This link joins a robot's forearm-roll joint to its wrist. Datum: wrist-axis centre; x right, y forward, z up.
- Rear: reducer output face y −246, pilot 75, eight M4 on 62. Its 90 case ends at y −260, plus 3 mm screw heads; the elbow housing round it ends at y −262. A 48×2.5 liner flange sits on that face; cables pass inside.
- Wrist: 76 wide, sweeps radius 74.
- Right, x 51: reducer pilot 63×20, eight M3 on 71 from 22.5°. Motor 40 square at y −114, sliding 4 along y; four M3 at 20×56.
- Left: bearing 65×7 inward from x −53, then seal 58×4.
- Covers on x −53 and 51, forward of y −185: M3 at (y,z) (31,±31) left, (32.5,±32.5) right, both (−35,±43.5), (−100,±43.5), (−165,±36).
- Top: M16 socket, two M10 unions.
- Three cable clips (M3 pairs, 9 apart), M4 earth.
- Mastering gauge with 3 mm pins, across each joint: the elbow housing's hole is on its left at (y,z) (−268,0), 14 behind this link's; the wrist's is on top at (x,y) (33,0), 12 left of this link's.
Peaks: 170 Nm bending, 38 twisting. IP65. 1,000 yearly.

A closed root, a fork and room for a motor in one stiff piece call for a cored casting. I use A356, sand cast, with 5 mm walls, then milled from five sides.

The root web runs from y −246 to −238, so it is 8 thick, with a 44 hole for cables. Its eight screws can only be driven from the fork. I open the fork's floor to 69, which just passes heads on a 62 circle (62 + 7), and bore a 72 seat, 6 deep, for a sealing cap that stops on the shoulder.

The fork is 79 wide, 1.5 clear of the wrist on each side. Its floor at y −80 clears the 74 sweep by 6 and is 9 thick.

On the right, a 7 mm web carries the motor. Its window is 48 × 44, so the 40 mm motor slides its 4 mm and keeps 2 all round. On the left, the bearing bore is 1 deeper than the bearing, which can float. A flat pad on top seats the socket and unions.

The model, in build123d:

```python
"""Forearm."""

import math
from bisect import bisect
from collections import namedtuple
from functools import cache
from itertools import accumulate
from build123d import *

def ring(pcd, count, first=0.0, about=(0, 0)):
    """A bolt circle: count holes from the angle first, or holes at the angles listed."""
    angles = [first + 360 * k / count for k in range(count)] if isinstance(count, int) else count
    return [(about[0] + pcd / 2 * math.cos(math.radians(a)), about[1] + pcd / 2 * math.sin(math.radians(a))) for a in angles]


def grid(du, dv, about=(0, 0)):
    return [(about[0] + a * du / 2, about[1] + b * dv / 2) for a, b in ((-1, -1), (1, -1), (1, 1), (-1, 1))]


FOREARM_LENGTH = 430
AXIS = (0, 0)
STOCK, DRAFT, LEAD_IN = 2, 1.5, 0.5  # machining stock on castings, degrees of draft, chamfer on seats
PRESS = 0.02
LIMITER_LENGTH = 4
CAP_DEPTH = 6  # sealing end caps, each in an H8 bore
PITCH = {2.5: 0.45, 3: 0.5, 4: 0.7, 5: 0.8, 6: 1.0, 10: 1.0, 16: 1.5}  # M10 and M16 are fine threads
CLEAR = {2.5: 2.9, 3: 3.4, 4: 4.5, 5: 5.5, 6: 6.6, 10: 11}
Motor = namedtuple("Motor", "square flange stator brake length cap pilot pcd m holes shaft reach sockets")
M150 = Motor(40, 5, 58, 84, 104, 36, 30, 46, 4, 2, 8, 25, "side")
Hat = namedtuple("Hat", "d case_pcd case_m case_n out_d out_pcd out_m out_n boss flange length wave shaft bore shaft_m o_ring")
HAT20 = Hat(90, 84, 3, 12, 75, 62, 4, 8, 14, 17, 36, 50, 30, 21, 2.5, 68)
Cup = namedtuple("Cup", "d case_pcd case_m case_n out_d out_pcd out_m out_n body_d body flange wave shaft o_ring")
CUP17 = Cup(79, 71, 3, 8, 44, 27, 4, 6, 63, 20, 17, 42, 8, 36)
Bearing = namedtuple("Bearing", "bore d width")
B6810 = Bearing(50, 65, 7)
Belt = namedtuple("Belt", "pitch motor_teeth teeth centres width back cord face")
J5_BELT = Belt(3, 24, 24, 114, 6, 1.2, 0.38, 7)
BRACKET_PITCH = 9
GAUGE_D, GAUGE_DEPTH = 3, 3  # one hole by J4, at the root, and one by J5, at the wrist; each pairs with a hole in the next link for the pins of a mastering gauge when that axis is at zero
FOREARM_ROWS = ((-262, -53, 53, -53, 0, 53, 2, 2, 2, 0), (-235, -55, 55, -53, 0, 53, 2.3, 2.3, 2.2, 0), (-200, -64, 66, -52, 0, 52, 3.2, 3.2, 2.6, 0), (-150, -74, 81, -51, 0, 51, 5, 5, 2.8, 0),
                (-100, -77, 86, -51, 0, 51, 6, 6, 2.6, 0), (0, -79, 88, -51, 0, 51, 8, 8, 2, 0))
Skin = namedtuple("Skin", "rows along barrel taper", defaults=(False, 0))
FOREARM = Skin(FOREARM_ROWS, "Y", True)
Cover = namedtuple("Cover", "skin side seam span m screws boss", defaults=(12,))  # boss: the width of the casting's boss under each screw
FAR = 600
FOREARM_SCREWS = ((-35, 43.5, 90), (-100, 43.5, 90), (-165, 36, 90))  # and a front pair, which on the right stands clear of the reducer
LEFT_FOREARM, RIGHT_FOREARM = (Cover(FOREARM, side, seam, (-185, FAR), 3, tuple(((y, way * z), abs(seam) + LIMITER_LENGTH, way * angle) for y, z, angle in ((front, front, 45), *FOREARM_SCREWS) for way in (-1, 1)), 10)
                               for side, seam, front in (("-X", -53, 31), ("+X", 51, 32.5)))
SLIDE = 4
Trunnion = namedtuple("Trunnion", "bearing seal bore seat inner lip pcd m angles bracket drum", defaults=(None, 0))
J5_TRUNNION = Trunnion(B6810, (58, 4), 36, -33.5, -46, 2, 42, 3, (45, 135, 225, 315), drum=19.5)
BEARING_FLOAT = 1
J4_FACE = 184
ROOT, ROOT_WEB, FOREARM_WALL, SLOT_HALF, SLOT_END, SLOT_PORT, ROOT_HOLE = -260, -238, 5, 39.5, -80, 72, 44
SLOT_WALL, SLOT_HOLE = 9, 69  # the fork's floor, and the way through the shoulder on which its cap stops
ROOT_RECESS = J4_FACE - FOREARM_LENGTH - 3
J5_MOTOR_AT = (-J5_BELT.centres, 0)
J5_PLATE_SCREWS, ROOT_BRACKET_AT, J5_TEE_AT, FOREARM_EARTH_AT = grid(20, 56, J5_MOTOR_AT), ring(56, 1, 292.5)[0], (-48, 7), (-72, -32)
USER_PAD, USER_SOCKET_AT, AIR_OUTLETS, HOSE_BRACKET_AT = 49, (0, -200), [(-10, -154), (-10, -136)], (11, -131)
J4_SLEEVE = (20, 17.6, 72, ROOT_HOLE + 4)
SLEEVE_FLANGE = 2.5
SLEEVE_PLAY = 0.25
Seat = namedtuple("Seat", "name side at d floor top lead", defaults=(None,))  # a bore or round face; lead: the level of its chamfered mouth
Back = namedtuple("Back", "name side at d floor top through")  # cut behind a wall, through a hole in it or from beside it
Sunk = namedtuple("Sunk", "name side at d floor top through end")  # a bore deep in a fork, with a lead-in, and a smaller one through its floor as far as end
Groove = namedtuple("Groove", "name side at inner outer floor top")  # a ring groove in a face
Flat = namedtuple("Flat", "name side box floor top r")
Ends = namedtuple("Ends", "name side box floor top r")  # the two ends of a bar, milled to that box with round corners
Slot = namedtuple("Slot", "name side at d length angle floor top")  # a short slot for a dowel of that diameter
Holes = namedtuple("Holes", "name side points d top depth kind", defaults=("tap",))
Slant = namedtuple("Slant", "angle seat")  # a seat that is turned about x
Jig = namedtuple("Jig", "place d depth kind")  # a hole drilled in a jig, down the z of its place
WAY = {"+X": Vector(1, 0, 0), "-X": Vector(-1, 0, 0), "+Y": Vector(0, 1, 0), "-Y": Vector(0, -1, 0), "+Z": Vector(0, 0, 1), "-Z": Vector(0, 0, -1)}


def sign(side):
    return 1 if side[0] == "+" else -1


def spot(side, place, level):
    k = "XYZ".index(side[-1])
    return Vector(*place[:k], level, *place[k:])


def on(side, place, level, angle=0):
    """A location whose z looks to that side, and whose x lies at that angle among the two other coordinates."""
    return Plane(spot(side, place, level), spot(side, ring(2, 1, angle)[0], 0), WAY[side]).location


def rod(axis, place, d, a, b):
    return Solid.make_cylinder(d / 2, abs(b - a), Plane(on("+" + axis[-1], place, min(a, b), 50)))


def cone(side, place, d, level, length, angle):
    """From d at that level toward the side, widening by the angle."""
    return Solid.make_cone(d / 2, d / 2 + length * math.tan(math.radians(angle)), length, Plane(on(side, place, level, 50)))


def outline(axis, box, level, r=0):
    u0, v0, u1, v1 = box
    face = Face(Wire.make_polygon([spot(axis, p, level) for p in ((u0, v0), (u1, v0), (u1, v1), (u0, v1))]))
    return face.fillet_2d(r, face.vertices()) if r else face


def block(axis, box, a, b, r=0):
    return Solid.extrude(outline(axis, box, a, r), spot(axis, AXIS, b - a))


def wedge(axis, box, a, b, r=0, draft=DRAFT):
    """A block with draft, which narrows from level a to level b."""
    less = abs(b - a) * math.tan(math.radians(draft))
    small = (box[0] + less, box[1] + less, box[2] - less, box[3] - less)
    return Solid.make_loft([outline(axis, box, a, r).outer_wire(), outline(axis, small, b, r and max(r - less, 0.5)).outer_wire()], True)


def around(place, size):
    return (place[0] - size[0] / 2, place[1] - size[1] / 2, place[0] + size[0] / 2, place[1] + size[1] / 2)


def half_section(profile):
    """The sketch of a turned piece, from (radius, z) corners."""
    return Face(Wire.make_polygon([(r, 0, z) for r, z in profile]))


def hole(d, depth, kind, above=0.5):
    """A drilled, tapped or reamed hole down from the origin, with the drill's point."""
    steps = [(d / 2, above), (d / 2, -depth)]
    if kind == "tap":
        core = (d - PITCH[d]) / 2
        steps += [(core, -depth), (core, -depth - 2 * PITCH[d])]
    elif kind == "ream":
        steps += [(d / 2 - 0.1, -depth), (d / 2 - 0.1, -depth - 1)]
    return Solid.revolve(half_section([(0, above), *steps, (0, steps[-1][1] - 0.6 * steps[-1][0])]), 360, Axis.Z)


def lead_in(bore, mouth):
    return cone(bore.side, bore.at, bore.d - 2 * LEAD_IN, mouth - 2 * sign(bore.side) * LEAD_IN, 2 * LEAD_IN + 0.1, 45)


def machine(features):
    """Takes the features off the part that is being built: faces and bores one by one, then all holes."""
    holes = []
    for f in features:
        if isinstance(f, Jig):
            holes.append(f.place * hole(f.d, f.depth, f.kind, 1.5))
        elif isinstance(f, Holes):
            holes += [on(f.side, p, f.top) * hole(f.d, f.depth, f.kind) for p in f.points]
        elif isinstance(f, Flat):
            add(block(f.side, f.box, f.floor, f.top, f.r), mode=Mode.SUBTRACT)
        elif isinstance(f, Slot):
            with BuildSketch(on(f.side, f.at, f.floor, f.angle)) as plan:
                SlotOverall(f.length, f.d)
            extrude(plan.sketch, abs(f.top - f.floor), mode=Mode.SUBTRACT)
        elif isinstance(f, Slant):
            add(Rot(f.angle, 0, 0) * rod(f.seat.side, f.seat.at, f.seat.d, f.seat.floor, f.seat.top), mode=Mode.SUBTRACT)
        elif isinstance(f, Groove):
            add(rod(f.side, f.at, f.outer, f.floor, f.top) - rod(f.side, f.at, f.inner, f.floor, f.top), mode=Mode.SUBTRACT)
        elif isinstance(f, Ends):
            add(block(f.side, around(AXIS, (FAR, FAR)), f.floor, f.top) - block(f.side, f.box, f.floor, f.top, f.r), mode=Mode.SUBTRACT)
        else:
            add(rod(f.side, f.at, f.d, f.floor, f.top), mode=Mode.SUBTRACT)
            if isinstance(f, Sunk):
                add([rod(f.side, f.at, f.through, f.end, f.floor), lead_in(f, f.top)], mode=Mode.SUBTRACT)
            elif isinstance(f, Seat) and f.lead is not None:
                add(lead_in(f, f.lead), mode=Mode.SUBTRACT)
    if holes:
        add(holes, mode=Mode.SUBTRACT)


def quarter(p, q, count=9):
    """Points on u^p + v^q = 1 from (1, 0) to (0, 1), closer together where it turns."""
    rays = [(abs(math.cos(k * math.pi / 360)), math.sin(k * math.pi / 360)) for k in range(181)]
    fine = []
    for c, s in rays:
        r = 1 / max(c, s)
        for _ in range(8):
            r -= ((r * c) ** p + (r * s) ** q - 1) * r / (p * (r * c) ** p + q * (r * s) ** q)
        fine.append((r * c, r * s))
    turn = [math.atan2(q * v ** (q - 1), p * u ** (p - 1)) for u, v in fine]
    run = [0, *accumulate(math.dist(fine[k], fine[k + 1]) + 0.3 * abs(turn[k + 1] - turn[k]) for k in range(180))]
    points = []
    for k in range(1, count):
        i = bisect(run, s := run[-1] * k / count) - 1
        t = (s - run[i]) / (run[i + 1] - run[i])
        points.append(tuple(a + (b - a) * t for a, b in zip(fine[i], fine[i + 1])))
    return [(1, 0), *points, (0, 1)]


def section(row, along, lean=0.0, centre=None):
    """A row's closed outline. lean draws it in toward the ends of x, about the barrel's centre where there is one: draft for a pull along x."""
    s, x0, x1, low, mid, high, left, right, across, under = row
    points = []
    for x, p, v, back in ((x1, right, high, True), (x1, right, low, False), (x0, left, low, True), (x0, left, high, False)):
        arc = quarter(under, under) if under and v == low else quarter(p, across)
        for a, b in (arc[::-1] if back else arc)[:-1]:
            shrink = 1 - lean * abs(x * a)
            points.append(spot(along, (x * a, mid + (v - mid) * b * shrink), s if centre is None or s < centre else centre + (s - centre) * shrink))
    return Wire([Edge.make_spline(points, periodic=True, parameters=list(range(len(points) + 1)))])


def even(rows):
    """Rows at even steps, on curves that pass through the given ones without overshoot."""
    steps = [math.hypot(b[0] - a[0], max(abs(v - u) for u, v in zip(a[1:6], b[1:6]))) for a, b in zip(rows, rows[1:])]
    rates = [[(v - u) / h for u, v in zip(a, b)] for a, b, h in zip(rows, rows[1:], steps)]
    slopes = [rates[0], *([2 * p * q / (p + q) if p * q > 0 else 0 for p, q in zip(a, b)] for a, b in zip(rates, rates[1:])), rates[-1]]
    out, count = [], min(3 * len(rows), 36)
    for i in range(count):
        s, k = i * sum(steps) / (count - 1), 0
        while k < len(steps) - 1 and s > steps[k]:
            s, k = s - steps[k], k + 1
        t, h = s / steps[k], steps[k]
        out.append([(1 + 2 * t) * (1 - t) ** 2 * a + t * (1 - t) ** 2 * h * p + t * t * (3 - 2 * t) * b + t * t * (t - 1) * h * q for a, b, p, q in zip(rows[k], rows[k + 1], slopes[k], slopes[k + 1])])
    return out


def inset(rows, wall):
    """The rows of the room that lies a wall inside."""
    out = []
    for k, row in enumerate(rows):
        a, b = rows[max(k - 1, 0)], rows[min(k + 1, len(rows) - 1)]
        slope = {i: way * (b[i] - a[i]) / (b[0] - a[0]) for i, way in ((1, -1), (2, 1), (3, -1), (5, 1))}
        steep = max(slope.values(), key=abs)
        shift = wall * steep / math.hypot(1, steep) if abs(steep) > 0.5 else 0
        new = [row[0] + shift, *row[1:]]
        for i, way in ((1, -1), (2, 1), (3, -1), (5, 1)):
            new[i] -= way * (wall * math.hypot(1, slope[i]) - shift * slope[i])
        out.append(new)
    return out


@cache
def body(skin, wall=0.0):
    """A link's outer body or, with a wall, the room in it. A barrel end is round about x through the last row."""
    rows = inset(skin.rows, wall)
    s, x0, x1, low, mid, high, left, right, *rest = rows[-1]
    if skin.barrel:
        for angle in (15, 30, 42, 54, 64, 73, 80, 86):
            c, rise = math.cos(math.radians(angle)), math.sin(math.radians(angle))
            rows.append([s + (high - mid) * rise, x0 * c ** (2 / left), x1 * c ** (2 / right), mid + (low - mid) * c, mid, mid + (high - mid) * c, left, right, *rest])
    lean = math.tan(math.radians(skin.taper)) / (high - mid)
    *rows, last = even(rows)
    return Solid.make_loft([*(section(row, skin.along, lean, s if skin.barrel else None) for row in rows), section(last, skin.along, lean)])


def cover_box(cover, less=0.0):
    """What the cover spans, seen from its side."""
    a, b = max(cover.span[0] + less, cover.skin.rows[0][0] - 20), min(cover.span[1] - less, cover.skin.rows[-1][0] + 100)
    low, high = min(r[3] for r in cover.skin.rows) - 20, max(r[5] for r in cover.skin.rows) + 20
    if cover.side == "+Z":
        return (-80, a, 80, b)
    return (low, a, high, b) if cover.skin.along == "Z" else (a, low, b, high)


def cover_screws(cover):
    return [place for place, _, _ in cover.screws]


def cover_clearing(cover):
    """What the casting lacks of the skin, up to the stock on the cover's seat."""
    level = cover.seam + sign(cover.side) * STOCK
    return wedge(cover.side, cover_box(cover, STOCK), level, level + sign(cover.side) * 60)


def cover_lands(cover, wall):
    """What the casting keeps under a cover: a boss for each screw, and a sill where the cover ends."""
    way = sign(cover.side)
    end = min(cover.span, key=abs)
    box = list(cover_box(cover))
    k = 0 if cover.skin is FOREARM else 1
    box[k], box[k + 2] = end - wall - 1, end + wall + 1
    half = cover.boss / 2
    lug = block("Z", (-half, -half, 20, half), 0, 80, half - 0.5)
    return [block(cover.side, box, cover.seam - way * wall, cover.seam + way * 70), *(on(cover.side, place, cover.seam - way * 4 * cover.m, 270 if angle is None else angle) * lug for place, _, angle in cover.screws)]


def cover_seat(cover):
    return [Flat("cover seat", cover.side, cover_box(cover), cover.seam, cover.seam + sign(cover.side) * 60, 0), Holes("cover screws", cover.side, cover_screws(cover), cover.m, cover.seam, 2.5 * cover.m + 0.5)]


def case_holes(unit, about=AXIS):
    return ring(unit.case_pcd, unit.case_n, 180 / unit.case_n, about)


def output_holes(unit, about=AXIS):
    return ring(unit.out_pcd, unit.out_n, 0, about)


def bracket_holes(place, angle):
    """The two screws of a cable bracket whose foot points along the angle."""
    return ring(BRACKET_PITCH, 2, angle + 90, place)


def bearing_floor(t):
    return t.inner + BEARING_FLOAT


def seal_floor(t):
    return bearing_floor(t) + t.seal[1]


def bearing_seat(t, place, inner, mouth):
    return [Seat("bearing seat", "-X", place, t.bearing.d + PRESS, bearing_floor(t), mouth, mouth), Seat("seal seat", "-X", place, t.seal[0], seal_floor(t), bearing_floor(t), bearing_floor(t)),
            Seat("seal shoulder", "-X", place, t.seal[0] - 4, -inner + 1, seal_floor(t))]


def gauge_hole(place):
    return Jig(place, GAUGE_D, GAUGE_DEPTH, "drill")


def forearm_gap():
    return block("Z", (-SLOT_HALF, SLOT_END, SLOT_HALF, 75), -70, 70, 3)


@cache
def forearm_body():
    with BuildPart() as part:
        add(body(FOREARM))
        add([cover_clearing(LEFT_FOREARM), cover_clearing(RIGHT_FOREARM)], mode=Mode.SUBTRACT)
    return part.part


@cache
def forearm_room():
    with BuildPart() as part:
        add(body(FOREARM, FOREARM_WALL))
        add(block("Z", (-90, ROOT_WEB + STOCK, 90, SLOT_END - SLOT_WALL), -70, 70), mode=Mode.INTERSECT)
        add(block("Z", (RIGHT_FOREARM.seam - 7, RIGHT_FOREARM.span[0] - 5, 90, 0), -70, 70), mode=Mode.SUBTRACT)  # web for the J5 motor
        for cover in (LEFT_FOREARM, RIGHT_FOREARM):
            add(cover_lands(cover, FOREARM_WALL), mode=Mode.SUBTRACT)
        add(block("Z", (-25, -219, 25, -113), USER_PAD - 8, 70, 10), mode=Mode.SUBTRACT)
        add([rod("Y", AXIS, HAT20.d + 2 - 2 * STOCK, ROOT - 10, ROOT_RECESS - STOCK), rod("Y", AXIS, ROOT_HOLE - 2 * STOCK, ROOT, ROOT_WEB + 10), rod("Y", AXIS, SLOT_HOLE - 2 * STOCK, SLOT_END - 15, SLOT_END + 5)])
        add(block("X", around(J5_MOTOR_AT, (M150.square + 4 + SLIDE, M150.square + 4)), 35, 70, 5))
        add([rod("X", AXIS, J5_TRUNNION.seal[0] - 4 - 2 * STOCK, -30, -70), rod("X", AXIS, CUP17.body_d - 2 * STOCK, 30, 70)])
    return part.part


FOREARM_CUTS = [
    *cover_seat(RIGHT_FOREARM),
    Seat("J5 reducer pilot", "+X", AXIS, CUP17.body_d, SLOT_HALF - 1, RIGHT_FOREARM.seam, RIGHT_FOREARM.seam),
    Holes("J5 reducer screws", "+X", case_holes(CUP17), 3, RIGHT_FOREARM.seam, 8),
    Holes("J5 motor plate screws", "+X", J5_PLATE_SCREWS, 3, RIGHT_FOREARM.seam, 9),
    *cover_seat(LEFT_FOREARM),
    *bearing_seat(J5_TRUNNION, AXIS, SLOT_HALF, LEFT_FOREARM.seam),
    Holes("bracket screws", "-X", bracket_holes(J5_TEE_AT, 270), 3, LEFT_FOREARM.seam, 6),
    Holes("earth screw", "-X", [FOREARM_EARTH_AT], 4, LEFT_FOREARM.seam, 7),
    Seat("root", "-Y", AXIS, 112, ROOT, ROOT - 5),
    Seat("reducer room", "-Y", AXIS, HAT20.d + 2, ROOT_RECESS, ROOT),
    Seat("J4 reducer pilot", "-Y", AXIS, HAT20.out_d, J4_FACE - FOREARM_LENGTH, ROOT_RECESS, ROOT_RECESS),
    Seat("cable way", "-Y", AXIS, ROOT_HOLE, ROOT_WEB + 3, J4_FACE - FOREARM_LENGTH),
    Seat("sleeve recess", "-Y", AXIS, J4_SLEEVE[3] + 0.5, J4_FACE - FOREARM_LENGTH + SLEEVE_FLANGE + SLEEVE_PLAY, J4_FACE - FOREARM_LENGTH),
    Back("screw seat", "-Y", AXIS, 72, ROOT_WEB + 6, ROOT_WEB, ROOT_HOLE),
    Holes("J4 reducer screws", "-Y", output_holes(HAT20), CLEAR[4], J4_FACE - FOREARM_LENGTH, 9, "drill"),
    Holes("bracket screws", "-Y", bracket_holes(ROOT_BRACKET_AT, 292.5), 3, J4_FACE - FOREARM_LENGTH, 10),
    Sunk("cap seat", "+Y", AXIS, SLOT_PORT, SLOT_END - CAP_DEPTH, SLOT_END, SLOT_HOLE, SLOT_END - SLOT_WALL - 1),
    Flat("user pad", "+Z", (-21, -214, 21, -118), USER_PAD, USER_PAD + 6, 10),
    Holes("user socket", "+Z", [USER_SOCKET_AT], 16, USER_PAD, 12),
    Holes("air outlets", "+Z", AIR_OUTLETS, 10, USER_PAD, 11),
    Holes("hose bracket screws", "+Z", bracket_holes(HOSE_BRACKET_AT, 90), 3, USER_PAD, 5),
    gauge_hole(on("-X", (ROOT + 6, 0), -53.5)),
    gauge_hole(on("+Z", (45, 0), 50.9)),
]

with BuildPart() as part:
    add(forearm_body())
    add(forearm_gap(), mode=Mode.SUBTRACT)
    add(forearm_room(), mode=Mode.SUBTRACT)
    machine(FOREARM_CUTS)

result = part.part
```
